Coloured outer shell for one side of an artificial forearm, which the wearer changes without tools. Origin: middle of the wrist face; y to the fingers; angles from the back of the hand toward the thumb. This shell faces 55 degrees.

1. Covers y -7 to -143. Parts inside reach a radius of 29.3 at y -16 and up to 31 at y -24 to -51.
2. Held near the wrist by two rubber bushes at y -47, 7 mm each side of the middle, with axes parallel to the facing direction. Seats in one plane, square to that direction and 28 mm from the arm's axis; flange 1 mm, bore 2.8 mm, depth 5 mm.
3. At the elbow end it laps over another shell, 1.8 mm under its outside, from y -130, with two 1.8 mm countersunk screws at y -135.5, at 31 and 119 degrees. The screws stay in: the two shells come off together, and the other is held by an interlocking pad at y -146.4, which gives to a pull.
4. An opposite shell meets it along both edges, and must not rub.
5. It must pass a 120 mm sleeve and stand a 1 m drop.
6. Good painted finish. 300 a year.

A shell that pulls off by hand needs fastenings that give. Two pins, 3 mm thick, stand on its inside and press into the rubber bushes. Each ends in a 3.4 mm bulb that snaps out behind the rubber. Both point the same way, so the shell goes straight on.

It is printed in PA12 powder, then smoothed and painted. A mould would need slides for the slanting screw holes and would not pay at 300 a year.

The wall is 1.7 mm. The outside grows from 30.9 mm radius at the wrist to 38 mm at the elbow end, so it clears what lies inside and stays far within the sleeve. A gap of 0.8 mm to the opposite shell keeps painted edges apart. Half of a 28 x 12 mm notch in the lower edge lets a finger in to pull.

The elbow end is countersunk for the two lap screws. The front edge has a wide dip, and the surface carries small ring marks and lines.

The model, in build123d:

```python
"""Right forearm cover."""

import math
from bisect import bisect
from functools import cache
from build123d import *

SUB = Mode.SUBTRACT
SUNK_HEAD = 3.4
SUNK_CLEAR = 2
FOREARM = tuple((y, -r, r, -r, r, 2, 2, 0) for y, r in ((-143, 38), (-122, 36.4), (-89, 35), (-55, 33.7), (-24, 33), (-13, 32.2), (-7, 30.9)))
SEAM_ANGLE = -35  # of the covers' seam
FACING = {"right": SEAM_ANGLE + 90, "left": SEAM_ANGLE + 270}
FLUTES = 12
PUSH_PINS, PUSH_PIN_Y, PUSH_PIN_D, GROMMET_SEAT, GROMMET = (-7, 7), -47, 3, 28, (6, 5, 8, 1)
BULB_D, BULB_L = 3.4, 1.8  # a pin's end, behind its rubber insert
FINGER_NOTCH, FINGER_NOTCH_Y = (28, 12), -112  # in the covers' lower seam
COVER_WALL = 1.7
COVER_SEAM = 0.8
SEAM_DRIFT = 4.5
LAP_SCREWS, LAP_SCREW_Y = {"right": (31, 119), "left": (171, 259)}, -135.5
DIP, DIP_Y, DIP_SLOT_ANGLE, DIP_SLOT_Y = (25, 17.5), -2, 22, -27  # dip in the right cover's front edge, with a small recess on each side
RIVETS, RIVET_Y = {"right": 63, "left": 227}, (-43, -96)


@cache
def smoothed(rows, count=240):
    """Rows at even steps, on curves that pass through the given ones and never overshoot them."""
    steps = [math.hypot(b[0] - a[0], max(abs(v - u) for u, v in zip(a[1:5], b[1:5]))) for a, b in zip(rows, rows[1:])]
    rates = [[(v - u) / h for u, v in zip(a, b)] for a, b, h in zip(rows, rows[1:], steps)]
    slopes = [rates[0], *([2 * p * q / (p + q) if p * q > 0 else 0 for p, q in zip(a, b)] for a, b in zip(rates, rates[1:])), rates[-1]]
    out = []
    for i in range(count):
        s, k = i * sum(steps) / (count - 1), 0
        while k < len(steps) - 1 and s > steps[k]:
            s, k = s - steps[k], k + 1
        t, h = s / steps[k], steps[k]
        out.append([(1 + 2 * t) * (1 - t) ** 2 * a + t * (1 - t) ** 2 * h * p + t * t * (3 - 2 * t) * b + t * t * (t - 1) * h * q
                    for a, b, p, q in zip(rows[k], rows[k + 1], slopes[k], slopes[k + 1])])
    return out


def row_at(rows, y, wall=0.0):
    """The row at y, moved in by wall."""
    fine = smoothed(rows)
    k = min(max(bisect([r[0] for r in fine], y) - 1, 0), len(fine) - 2)
    rates = [(v - u) / (fine[k + 1][0] - fine[k][0]) for u, v in zip(fine[k], fine[k + 1])]
    row = [u + rate * (y - fine[k][0]) for u, rate in zip(fine[k], rates)]
    for i in range(1, 5):
        row[i] += wall * min(math.hypot(1, rates[i]), 1.5) * (1 if i % 2 else -1)
    return row


def section(row, flute=0.0):
    """The outline of a row; flute: depth of the lengthwise flutes."""
    y, x0, x1, z0, z1, above, below, mid = row
    count, edges = (3 * FLUTES if flute else 12), []
    for high, power in ((z1 - mid, above), (z0 - mid, below)):
        points = []
        for k in range(count + 1):
            c, s = math.cos(t := k * math.pi / count), abs(math.sin(t))
            full, dip = (abs(c) ** power + s ** power) ** (-1 / power), flute * (1 - math.cos(FLUTES * t)) / 2
            points.append(Vector((x0 + x1) / 2 + ((x1 - x0) / 2 * full - dip) * c, y, mid + (high * full - math.copysign(dip, high)) * s))
        edges.append(Edge.make_spline(points, [Vector(0, 0, way * high * math.pi / count) for way in (1, -1)], parameters=list(range(count + 1)), scale=False))
    return Wire(edges)


@cache
def body(rows, wall=0.0, y0=None, y1=None, count=14):
    """The smooth solid through the rows from y0 to y1, moved in by wall."""
    y0, y1 = rows[0][0] if y0 is None else y0, rows[-1][0] if y1 is None else y1
    ys = [r[0] for r in smoothed(rows)]

    def place(y):
        k = min(max(bisect(ys, y) - 1, 0), len(ys) - 2)
        return k + (y - ys[k]) / (ys[k + 1] - ys[k])

    def station(p):
        k = min(max(int(p), 0), len(ys) - 2)
        return ys[k] + (p - k) * (ys[k + 1] - ys[k])

    return Solid.make_loft([section(row_at(rows, station(place(y0) + (place(y1) - place(y0)) * i / (count - 1)), wall)) for i in range(count)])


def on_skin(rows, y, angle, wall=0.0):
    """The point of the skin at y that lies at this angle from the middle of the section."""
    _, x0, x1, z0, z1, above, below, mid = row_at(rows, y, wall)
    s, c = math.sin(math.radians(angle)), math.cos(math.radians(angle))
    high, power = (z1 - mid, above) if c >= 0 else (mid - z0, below)
    r = (abs(2 * s / (x1 - x0)) ** power + abs(c / high) ** power) ** (-1 / power)
    return Vector((x0 + x1) / 2 + r * s, y, mid + r * c)


def spot(rows, y, angle, wall=0.0):
    """The plane that touches the skin there: x round the arm, y along it, z outward."""
    around = on_skin(rows, y, angle + 2, wall) - on_skin(rows, y, angle - 2, wall)
    along = on_skin(rows, y + 3, angle, wall) - on_skin(rows, y - 3, angle, wall)
    return Plane(on_skin(rows, y, angle, wall), around, around.cross(along))


def outward(angle):
    return Vector(math.sin(math.radians(angle)), 0, math.cos(math.radians(angle)))


def radial(angle, y=0.0, r=0.0):
    """The plane at radius r from the arm's axis that faces outward at this angle, with y along the arm."""
    return Plane(outward(angle) * r + Vector(0, y, 0), outward(angle + 90), outward(angle))


def slab(x, y, z):
    """The block between two values of each of x, y and z."""
    return Solid.make_box(x[1] - x[0], y[1] - y[0], z[1] - z[0], Plane((x[0], y[0], z[0])))


def prism(plane, points, low, high):
    """A polygon of the plane, drawn out from low to high along its normal."""
    return Solid.extrude(Face(Wire.make_polygon([plane.from_local_coords((u, v, low)) for u, v in points])), plane.z_dir * (high - low))


def turned(points, axis=Axis.Z):
    """A profile of (radius, position) turned about the z or the y axis."""
    return Solid.revolve(Face(Wire.make_polygon([Vector(r, 0, 0) + axis.direction * h for r, h in points])), 360, axis)


def both(width):
    return -width / 2, width / 2


def countersink(depth):
    """Room for a countersunk screw whose head lies at the origin, with its clearance hole."""
    cone = (SUNK_HEAD - SUNK_CLEAR) / 2
    return turned([(0, 2), (SUNK_HEAD / 2, 2), (SUNK_HEAD / 2, 0), (SUNK_CLEAR / 2, -cone), (SUNK_CLEAR / 2, -depth), (0, -depth)])


def grommet_places(side):
    return [radial(FACING[side], PUSH_PIN_Y, GROMMET_SEAT).location * Pos(x, 0, 0) for x in PUSH_PINS]


def beside(side, edge):
    """All that lies behind the edge of a frame or cover; edge: (height toward that side, y), from the wrist to the elbow."""
    out = outward(FACING[side])
    return prism(Plane((0, 0, 0), out, out.cross(Vector(0, 1, 0))), [*edge, (-90, edge[-1][1]), (-90, edge[0][1])], -80, 80)


def other_half(side):
    way = 1 if side == "right" else -1
    return beside(side, [(COVER_SEAM / 2, 20), (COVER_SEAM / 2, FOREARM[0][0]), (COVER_SEAM / 2 + way * SEAM_DRIFT, -260)])


def lap_screw_place(angle):
    return spot(FOREARM, LAP_SCREW_Y, angle, 0.45)


def ring_mark(outer, inner, depth):
    return turned([(inner / 2, 2), (outer / 2, 2), (outer / 2, -depth), (inner / 2, -depth)])


side = "right"

facing = FACING[side]
with BuildPart() as cover:
    add(body(FOREARM))
    add(body(FOREARM, COVER_WALL, FOREARM[0][0] - 1, FOREARM[-1][0] + 0.3), mode=SUB)
    add(other_half(side), mode=SUB)
    top = math.sqrt((row_at(FOREARM, PUSH_PIN_Y)[2] - 0.5) ** 2 - (PUSH_PINS[1] + 2.2) ** 2) - GROMMET_SEAT
    r, neck = PUSH_PIN_D / 2, -GROMMET[1]
    with Locations(*grommet_places(side)):  # push pins
        add(turned([(0, top), (2.2, top), (2.2, GROMMET[3]), (r, GROMMET[3]), (r, neck), (BULB_D / 2, neck - 0.4), (BULB_D / 2, neck - 0.7), (r - 0.4, neck - BULB_L), (0, neck - BULB_L)]))
    with BuildSketch(radial(SEAM_ANGLE + 180, FINGER_NOTCH_Y, 25)):
        SlotOverall(*FINGER_NOTCH, rotation=90)
    extrude(amount=20, mode=SUB)
    marks = [spot(FOREARM, -13, SEAM_ANGLE) * ring_mark(8, 6.4, 0.7)]
    marks += [spot(FOREARM, y, RIVETS[side]) * ring_mark(3.6, 2, 0.6) for y in RIVET_Y]
    marks += [lap_screw_place(a) * countersink(3) for a in LAP_SCREWS[side]]
    if side == "right":
        with BuildSketch(radial(facing, DIP_Y)):
            Ellipse(*DIP)
        extrude(amount=40, mode=SUB)
        marks += [spot(FOREARM, DIP_SLOT_Y, facing + way * DIP_SLOT_ANGLE).location * Rot(0, 0, way * 35) * slab(both(3), both(7), (-0.6, 2)) for way in (-1, 1)]
        marks += [spot(FOREARM, y, angle).location * Rot(0, 0, turn) * slab(both(0.6), both(long), (-0.6, 2)) for y, angle, turn, long in ((-29.4, 12.6, 46, 8), (-34.1, 24.6, 63, 9.6))]
    add(marks, mode=SUB)

result = cover.part
```
